Please design the bottom of a camera's yoke, through which a motor turns it. Heights in mm above the table.

Below: a fixed deck, top z 35.6; its sleeve, z 31.6 to 37.8, bore 24.2; an acetal thrust ring, 32.6 x 27.6, top z 36.6; a retaining disc, bore 8.7, fitted at z 31.3 by three screws on a radius of 8.5, the first toward +x. The motor's shaft is 5 across, its flats 2.8 to 3.0 apart from z 28.5 to 34.5. A fixed stop rib, 5° wide, stands toward +y and fills radius 34.5 to 37.3 up to z 38.1. A 2.2 harness rolls below in bends of 7 radius, inside a fence of radius 34 (1.1 thick, top z 38.2); its 16.8 x 3.2 plug must pass through, toward a clamp at (-25.8, 4.5), z 45.8.

Above, screw bosses end at z 42.1: the outer skin's (76 across inside) at (±23, ±23.5), the inner skin's, 4.4 across, at (±23.5, ±14.2). The inner skin's floor, z 41.8 to 43.2 at its middle, has a 9.5 central hole.

Loads: 25 mN m from the motor, 1.2 N m from a pull on the head. 60,000 a year, travel 350°.

The shaft should feel torque and little else. The piece therefore has its own journal, 23.9 to 24 mm across, in the sleeve, and a flat land that rests on the acetal ring. One ABS moulding holds journal, drum, socket and bosses, all drawn along the axis.

The flats vary by 0.2 mm, so a plain slot would be loose on some motors. Mine is 3.1 mm wide, and four crush ribs in it stand 2.76 mm apart, tip to tip. They grip every shaft by 0.04 to 0.24 mm.

A drum of 17.5 mm radius leaves the harness room for its bend. Its lower edge hangs round the ring as a skirt and keeps the grease off the harness. A lug 5° wide meets the stop rib.

Screw heads sit in wells above the disc's underside, out of the harness's way. Shallow seats centre the inner skin's bosses, and a spigot enters its hole. Three bosses inside the journal take the retaining disc.

The part in build123d (millimetres):

```python
"""Yoke floor. Joins shell (the outer skin) and liner (the inner skin), and carries the pan journal with the socket for the motor's shaft, and the drum of the harness's chamber"""

import math
from build123d import *

PLATE = 1.6  # yoke floor, and the fixed deck below it
DRAFT = 0.6  # bosses, ribs and bores
BOSS_D = 4.4  # for the 2 mm thread-forming screws
PILOT_D = 1.6
CLEAR_D = 2.3
WELL_D = 4.4  # room for a screw's head
FIT = 0.2  # across a moulded piece that is located in another
CLOSE_FIT = 0.06  # across the motor's shaft
SHAFT_D, SHAFT_L, FLATS, FLATS_L = 5, 10, 3, 6
SHAFT_END_PLAY = 0.8  # between a socket and the flats' shoulder
CRUSH_GAP, CRUSH_PITCH, CRUSH_L = 2.76, 3, 3.8  # a socket's crush ribs, for flats of 2.8 to 3: tip to tip, side by side, and their length
PAN_RANGE = 350
DECK_Z, FLOOR_Z, DISC_D = 34, 38.6, 75.5  # undersides of deck and yoke floor
FLOOR_SEAT_Z = FLOOR_Z + 1.9 + PLATE  # top of the floor's screw wells, which keep the heads out of the harness's chamber
JOURNAL_D = 24
JOURNAL_Z = 31.3
THRUST = (32.6, 27.6, 1)  # greased ring: outside, bore, thickness
HUB_D, HUB_SCREW_R = 8.4, 8.5  # socket boss
PAN_MOTOR_Z = 24.5
DRUM_R = 17.5
PAN_STOP_R, PAN_PLAY = (35.5, 37.3), 0.4  # the stop's lugs; under drum and lug and over the fence
U_FLOOR_Z = 43.2
DRAIN_D = 9.5  # the hole in the liner's floor
SHELL_SCREWS = [(x, y) for x in (-23, 23) for y in (-23.5, 23.5)]
LINER_SCREWS = [(x, y) for x in (-23.5, 23.5) for y in (-14.2, 14.2)]
YOKE_GRIP = (-25.8, 4.5, 45.8, 215)
PLUG_WINDOW = (18.6, 3.8)  # passes the harness's plug square on
FLOOR_WINDOW = (19.6, YOKE_GRIP[3] - 90, 7)


def tan(degrees):
    return math.tan(math.radians(degrees))


def polar(r, degrees):
    return r * math.cos(math.radians(degrees)), r * math.sin(math.radians(degrees))


def peg(d, root, tip, at=(0, 0), draft=DRAFT):
    """A boss or a core pin along z: d across at its tip, and wider by the draft toward its root."""
    plane, high = Plane((*at, root), z_dir=(0, 0, tip - root)), abs(tip - root)
    return Solid.make_cone(d / 2 + high * tan(draft), d / 2, high, plane) if draft else Solid.make_cylinder(d / 2, high, plane)


def pin(d, start, end, at=(0, 0)):
    """A plain cylinder along z."""
    return peg(d, start, end, at, 0)


def pilot(mouth, end, at, d=PILOT_D):
    """The cored hole for a thread-forming screw: d across at its mouth."""
    return peg(d - 2 * abs(end - mouth) * tan(DRAFT), mouth, end, at)


def rib(wide, long, root, tip, at=(0, 0), turn=0, draft=DRAFT):
    """A rib along z: wide x long at its tip, and larger by the draft toward its root."""
    more = 2 * abs(tip - root) * tan(draft)
    ends = [Pos(*at, z) * Rot(0, 0, turn) * Wire.make_rect(wide + m, long + m) for z, m in ((root, more), (tip, 0))]
    return Solid.make_loft(ends, ruled=True)


def sector(inner, outer, middle, angle, start, end):
    """A piece of a ring about z."""
    section = Face(Wire.make_polygon([(inner, 0, start), (outer, 0, start), (outer, 0, end), (inner, 0, end)]))
    return Solid.revolve(section, angle, Axis.Z).rotate(Axis.Z, middle - angle / 2)


def plug_window(r, degrees, aside=0):
    """The slot by which the harness enters or leaves its chamber"""
    with BuildPart() as window:
        with BuildSketch(Plane.XY.offset(DECK_Z)):
            with Locations(Rot(0, 0, degrees) * Pos(r, aside)):
                SlotOverall(*PLUG_WINDOW, rotation=90)
        extrude(amount=FLOOR_Z + PLATE - DECK_Z, taper=-2 * DRAFT)
    return window.part


def shaft_socket(mouth, end):
    """The seat for the stepper's shaft: past a lead-in it guides the flats onto four ramped crush ribs, which grip them"""
    way, r = math.copysign(1, end - mouth), 0.5
    with BuildPart() as room:
        add(pin(SHAFT_D + CLOSE_FIT, mouth, end))
        add(rib(2 * SHAFT_D, FLATS + FIT / 2, mouth, end, draft=0), mode=Mode.INTERSECT)
        with BuildSketch(Plane.XY.offset(end - way * CRUSH_L)) as ribs:
            with GridLocations(CRUSH_PITCH, CRUSH_GAP + 2 * r, 2, 2):
                RegularPolygon(r, 4)
        extrude(amount=way * CRUSH_L, mode=Mode.SUBTRACT)
        extrude(ribs.sketch, amount=-way, taper=10, mode=Mode.SUBTRACT)
        add(peg(FLATS - 0.4, mouth, mouth + way * 1.5, draft=45))
    return room.part


HUB_SCREWS = [polar(HUB_SCREW_R, a) for a in (0, 120, 240)]
STOP_ANGLE = (360 - PAN_RANGE) / 2

top, mouth = FLOOR_Z + PLATE, PAN_MOTOR_Z + SHAFT_L - FLATS_L + SHAFT_END_PLAY
ring, lowest, skirt = DECK_Z + PLATE + THRUST[2], DECK_Z + PLATE + PAN_PLAY, (THRUST[0] + 2 * FIT) / 2
with BuildPart() as floor:
    add(peg(JOURNAL_D - 0.14, FLOOR_Z, JOURNAL_Z))
    chamfer(floor.edges().group_by(Axis.Z)[0], 0.3)
    add(peg(JOURNAL_D - 2 * PLATE, JOURNAL_Z, FLOOR_Z), mode=Mode.SUBTRACT)
    add([pin(DISC_D, FLOOR_Z, top), peg(HUB_D, FLOOR_Z, mouth), peg(DRAIN_D - 0.3, top, U_FLOOR_Z - 0.9)])
    for x, y in HUB_SCREWS:
        add([peg(BOSS_D, FLOOR_Z, JOURNAL_Z, (x, y)), rib(1.6, 3.4, FLOOR_Z, JOURNAL_Z + 0.4, (1.2 * x, 1.2 * y), math.degrees(math.atan2(y, x)))])
    with BuildSketch(Plane.XZ):  # the drum rides on the thrust ring, and its skirt keeps the grease from the harness
        Polygon((skirt - 1.4, FLOOR_Z), (skirt - 1.4, ring), (skirt, ring), (skirt, lowest), (DRUM_R, lowest), (DRUM_R, FLOOR_Z), align=None)
    revolve(axis=Axis.Z)
    add(sector(*PAN_STOP_R, 270, STOP_ANGLE, lowest, FLOOR_Z))
    add([peg(WELL_D + 2.6, top, FLOOR_SEAT_Z, at) for at in SHELL_SCREWS])
    add([peg(WELL_D + 2.6, top, FLOOR_SEAT_Z + 0.8, at) for at in LINER_SCREWS])  # with seats that clock the liner
    add([peg(BOSS_D + FIT, FLOOR_SEAT_Z + 1, FLOOR_SEAT_Z, at, 10) for at in LINER_SCREWS], mode=Mode.SUBTRACT)
    for at in LINER_SCREWS + SHELL_SCREWS:
        add([peg(WELL_D, FLOOR_Z, FLOOR_SEAT_Z - PLATE, at), pin(CLEAR_D, FLOOR_Z, FLOOR_SEAT_Z, at)], mode=Mode.SUBTRACT)
    add([pilot(JOURNAL_Z, FLOOR_Z, at) for at in HUB_SCREWS], mode=Mode.SUBTRACT)
    add([shaft_socket(mouth, mouth + FLATS_L), peg(DRAIN_D - 3.3, U_FLOOR_Z, mouth + FLATS_L + 1.4), plug_window(*FLOOR_WINDOW)], mode=Mode.SUBTRACT)

result = floor.part
```
